In a construction toy's drilling head, this piece joins a lower gear frame to an upper one ahead of it, and bears the crank shaft's rear end.

Datum: underside, on a vertical 8 mm bolt.
- A bracket reaching 8.25 mm forward lies on top, 3.3 mm up. The piece must not turn against it.
- The lower frame, underneath, has two 2.7 mm holes, 9 mm forward and 4.8 mm each side.
- The upper frame's rear face is 23 mm forward. At 12.5 mm up it has an 8.3 mm recess, 1.1 mm deep, on the shaft's axis.
- The shaft's tail narrows from 6.2 mm there to 5.2 mm; its barbs catch 8.5 mm forward.
- An 8 mm screw, 37.5 mm up, passes through a 10.5 mm spacer to the upper frame.
- The crank bends the upper frame up or down with 230 N mm.
- 20,000 a year.

The gears mesh only if the two frames keep their places, so this piece locates both. Two 2.6 mm pips under the foot enter the lower frame. A bush, 10.4 mm thick and 10.5 mm long, reaches the upper frame, and an 8.2 mm pilot on its end enters the recess. Bent down, the upper frame pushes on the bush and pulls on the screw, 25 mm apart, so the 230 N mm comes to about 9 N on each. Bent up, it pulls away from the bush, which can't hold it: the spacer, clamped by the screw, takes the moment instead, until the shaft's barbs help.

ABS suits an L with a bush on it, with one slide for the upright's front. The foot is 3.3 mm thick. The upright is 4.1 mm at its base, where it stands 0.15 mm from the bracket's edge and so can't turn, and thins to 2.9 mm higher up. At the slot for the screw, the downward bending comes to about 8 MPa. The upward is at most 230 N mm on a section modulus of 11.5 mm³, or 20 MPa, about half of ABS's yield; for this the screw must be tight.

The bore narrows from 6.45 to 5.45 mm with the tail, so that barbs small enough to pass the upper frame still catch behind the upright.

CAD program (FreeCAD, mm):

```python
"""Angle bracket. The foot's hole is the origin; the upright stands at -x, with the bush on its front."""

import FreeCAD as App
import Part
from FreeCAD import Vector
from math import radians, tan

PITCH = 25
HALF = PITCH / 2
WIDTH = 16.5
HOLE = 8.3
EDGE = 0.6
BEND = 1.2
DRAFT = 0.6
SLOPE = tan(radians(DRAFT))
HOLE_LEAD = 0.3
SPACER_L = 10.5
ANGLE_SLOT = (27, 42.5)
FOOT_T, UPRIGHT_T, UPRIGHT_TOP_T, UPRIGHT_TAPER = 3.3, 4.1, 2.9, (18, 28)  # the upright's thick foot abuts the head bracket, which keeps it from turning
BUSH_D, PILOT_DEEP = 10.4, 1.1
PIP_D, PIP_H, PIP_X, PIP_Y, PILOT_PLAY = 2.6, 1.2, 9, 4.8, 0.1  # two pips under the foot clock the angle on the lower frame
TAIL_D = 6.2
TAIL_PLAY = 0.25
BUSH_TAPER = 0.5  # the bush's bore and the crank shaft's tail narrow by so much a side, so that its barbs clear the upper frame


def upright(height):
    """The thickness of the angle bracket's drafted upright, below or above its taper."""
    low, high = UPRIGHT_TAPER
    return UPRIGHT_T - (height - FOOT_T) * SLOPE if height <= low else UPRIGHT_TOP_T - (height - high) * SLOPE


def turned(*outline):
    """A body of revolution about Z from (radius, z) corners."""
    points = [Vector(r, 0, z) for r, z in outline]
    face = Part.Face(Part.makePolygon(points + points[:1]))
    return face.revolve(Vector(0, 0, 0), Vector(0, 0, 1), 360)


def mouths(faces):
    """The edges of the holes in these faces."""
    return [e for f in faces for w in f.Wires if not w.isSame(f.OuterWire) for e in w.Edges]


def upright_back():
    """The rear face of the angle bracket's upright, as (x, z) from its foot to above its top."""
    return [(upright(z) - HALF, z) for z in (FOOT_T, *UPRIGHT_TAPER, ANGLE_SLOT[1] + WIDTH)]


def along(origin, axis):
    """A place whose z runs along the axis."""
    return App.Placement(origin, App.Rotation(Vector(0, 0, 1), axis))


def round_ended(a, b, tip, c, d):
    """A face with straight sides a-b and c-d, and a round end from b over the tip to c."""
    return Part.Face(Part.Wire([
        Part.LineSegment(a, b).toShape(),
        Part.Arc(b, tip, c).toShape(),
        Part.LineSegment(c, d).toShape(),
        Part.LineSegment(d, a).toShape(),
    ]))


def slot(x, radius):
    """The outline of the upright's slot at x."""
    low, high = ANGLE_SLOT
    a, b = Vector(x, -radius, low), Vector(x, -radius, high)
    c, d = Vector(x, radius, high), Vector(x, radius, low)
    return Part.Wire([
        Part.LineSegment(a, b).toShape(),
        Part.Arc(b, Vector(x, 0, high + radius), c).toShape(),
        Part.LineSegment(c, d).toShape(),
        Part.Arc(d, Vector(x, 0, low - radius), a).toShape(),
    ])


FORE = Vector(-1, 0, 0)

back, pilot, mouth = upright_back(), (HOLE - PILOT_PLAY) / 2, (TAIL_D + TAIL_PLAY) / 2
nose = SPACER_L + PILOT_DEEP - PILOT_PLAY
side = WIDTH / 2

# upright and foot
slab = round_ended(
    Vector(-HALF, -side, 0),
    Vector(-HALF, -side, ANGLE_SLOT[1]),
    Vector(-HALF, 0, ANGLE_SLOT[1] + side),
    Vector(-HALF, side, ANGLE_SLOT[1]),
    Vector(-HALF, side, 0),
).extrude(Vector(UPRIGHT_T, 0, 0))
foot = round_ended(
    Vector(-HALF, -side, 0),
    Vector(0, -side, 0),
    Vector(side, 0, 0),
    Vector(0, side, 0),
    Vector(-HALF, side, 0),
).extrude(Vector(0, 0, FOOT_T))
part = slab.fuse(foot).removeSplitter()

# drafted back of the upright
corners = [Vector(x, -WIDTH, z) for x, z in (*back, (HALF, back[-1][1]), (HALF, FOOT_T))]
behind = Part.Face(Part.makePolygon(corners + corners[:1])).extrude(Vector(0, 2 * WIDTH, 0))
part = part.cut(behind).removeSplitter()

front = min(part.Faces, key=lambda f: f.CenterOfMass.x)
part = part.makeFillet(BEND, front.Edges)

# slot and foot hole
part = part.cut(Part.makeLoft([slot(-HALF, HOLE / 2), slot(UPRIGHT_T - HALF, HOLE / 2 - UPRIGHT_T * SLOPE)], True, True))
part = part.cut(Part.makeCylinder(HOLE / 2, 4 * FOOT_T, Vector(0, 0, -2 * FOOT_T)))
flats = [f for f in part.Faces if isinstance(f.Surface, Part.Plane)]
square = [f for f in flats if max(abs(f.Surface.Axis.x), abs(f.Surface.Axis.z)) > 1 - 1e-6]  # leaves out the drafted back
part = part.makeChamfer(HOLE_LEAD, mouths(square))

# bush
place = along(Vector(-HALF, 0, HALF), FORE).toMatrix()
bush = turned((0, 0), (BUSH_D / 2 + EDGE, 0), (BUSH_D / 2 + SPACER_L * SLOPE, EDGE), (BUSH_D / 2, SPACER_L), (pilot, SPACER_L), (pilot, nose - HOLE_LEAD), (pilot - HOLE_LEAD, nose), (0, nose))
bore = turned((0, -UPRIGHT_T), (mouth - BUSH_TAPER, -UPRIGHT_T), (mouth, nose), (0, nose))
part = part.fuse(bush.transformed(place)).removeSplitter()
part = part.cut(bore.transformed(place))

# pips
pip = turned((0, 0), (0, -PIP_H), (PIP_D / 2 - HOLE_LEAD, -PIP_H), (PIP_D / 2, HOLE_LEAD - PIP_H), (PIP_D / 2, 0))
part = part.multiFuse([pip.translated(Vector(-PIP_X, y, 0)) for y in (-PIP_Y, PIP_Y)])

result = part.removeSplitter()
Part.show(result)
```
